- Carries drive from a belt pulley behind a robot's elbow to a hollow reducer in the forearm; another shaft turns inside it.
- x runs forward from the elbow axis.
- Pulley: 20 mm clamping bore, x −127.5 to −104.5.
- Rear ball bearing: 20 mm bore, x −92 to −85. The tube must slide in it, as the warm aluminium arm grows about 0.2 mm more than steel.
- Reducer hub: 24 mm bore with two flats, x 240 to 252. It alone locates the tube lengthwise.
- Inner shaft: 12 mm in the rear needle bearing, 13 mm on to x 104, then 15 mm. It runs in needle bearings pressed into this tube: 16 mm outside at x −127 to −117, and 21 mm at x 132 to 144.
- A 15 mm shaft crosses at x 0, its axis 20 mm below.
- 0.54 N m peak, 4,570 rpm.
- 1,000 a year.

Torque hardly matters here: 0.54 N m gives about 1 MPa in the front end. Straightness and room decide the shape.

The start is drawn C45 precision tube, 25 mm outside and 15 mm inside, straightened to 0.1 mm. The 15 mm bore clears the 13 mm inner shaft by 1 mm a side. In front it is drilled out to take the larger needle bearing.

From the rear journal to x 40 the outside is turned down to 22 mm. That leaves 1.5 mm over the crossing shaft, which the full 25 mm would touch.

The rear journal is ground 0.02 mm under 20 mm so that it slides. Its shoulder stands 1.5 mm ahead of the bearing, far more than the growth.

Two flats at the front take the reducer hub, which is bonded on. The wall there is down to about 0.7 mm, enough for this torque but easily dented in handling.

The part in OpenSCAD (millimetres):

```openscad
// Roll tube. Its axis is z here, and heights along it are the brief's x.

$fn = 96;

LEAD_IN = 0.5;
PLAY = 0.02;  // comes off every spigot and shaft that slides into its seat; the seats are gauged to H7
FLAT_PLAY = 0.13;
CUP_PRESS = 0.025;

ROLL_GEAR_LENGTH = 40;
FLAT = 0.5;  // depth of flats on shafts
ARM_REAR = -92;
ROLL_X = 296;  // output face of the A4 reducer
ROLL_BELT_X = -121;
ROLL_TUBE_D = 25;
ROLL_TUBE_BORE = 15;
ROLL_WAIST_D = 22;
ROLL_WAIST_X = 40;
ROLL_HUB_D = 24;
ROLL_HUB = 12;
ROLL_FLOAT = 1.5;
TUBE_JOINT_X = 104;
// HK1512, between roll tube and bend tube
MID_BEARING_X = 132;
MID_BEARING_OD = 21;
MID_BEARING_L = 12;

ROLL_HUB_X = ROLL_X - ROLL_GEAR_LENGTH - ROLL_HUB - 4;
ROLL_TAIL_X = ROLL_BELT_X - 7;

eps = 0.01;

tail_d = 20 - PLAY;
tail_end = ARM_REAR + 7 + ROLL_FLOAT;
hub_d = ROLL_HUB_D - PLAY;
hub_end = ROLL_HUB_X + ROLL_HUB;
cup_d = 16 - CUP_PRESS;

// Corners are given as diameter and height.
outside = [
    [tail_d - 2 * LEAD_IN, ROLL_TAIL_X],
    [tail_d, ROLL_TAIL_X + LEAD_IN],
    [tail_d, tail_end],
    [ROLL_WAIST_D - 2 * LEAD_IN, tail_end],
    [ROLL_WAIST_D, tail_end + LEAD_IN],
    [ROLL_WAIST_D, ROLL_WAIST_X],
    [ROLL_TUBE_D - 2 * LEAD_IN, ROLL_WAIST_X],
    [ROLL_TUBE_D, ROLL_WAIST_X + LEAD_IN],
    [ROLL_TUBE_D, ROLL_HUB_X],
    [hub_d, ROLL_HUB_X],
    [hub_d, hub_end - LEAD_IN],
    [hub_d - 2 * LEAD_IN, hub_end]
];

// The bore, from the hub down to the tail.
inside = [
    [MID_BEARING_OD + 0.5, hub_end],
    [MID_BEARING_OD + 0.5, MID_BEARING_X + MID_BEARING_L],
    [MID_BEARING_OD - CUP_PRESS, MID_BEARING_X + MID_BEARING_L],
    [MID_BEARING_OD - CUP_PRESS, MID_BEARING_X],
    [MID_BEARING_OD - 0.5, MID_BEARING_X],
    [MID_BEARING_OD - 0.5, TUBE_JOINT_X - 6],
    [ROLL_TUBE_BORE, TUBE_JOINT_X - 6],
    [ROLL_TUBE_BORE, ROLL_BELT_X + 4],
    [cup_d, ROLL_BELT_X + 4],
    [cup_d, ROLL_TAIL_X + LEAD_IN],
    [16.6, ROLL_TAIL_X]
];

// Revolves corners given as diameter and height.
module revolved(profile) {
    rotate_extrude()
        polygon([for (c = profile) [c[0] / 2, c[1]]]);
}

// Two flats that run out at a tube's end; its hub is bonded on them.
module driving_flats(diameter, start, length) {
    d = diameter - FLAT_PLAY;
    for (side = [0, 180])
        rotate([0, 0, side])
            translate([d / 2 - FLAT, -d / 2 - 4, start])
                cube([FLAT + 0.5, d + 8, length]);
}

difference() {
    revolved(concat(outside, inside));
    driving_flats(ROLL_HUB_D, ROLL_HUB_X + 1, ROLL_HUB - 1 + eps);
}
```
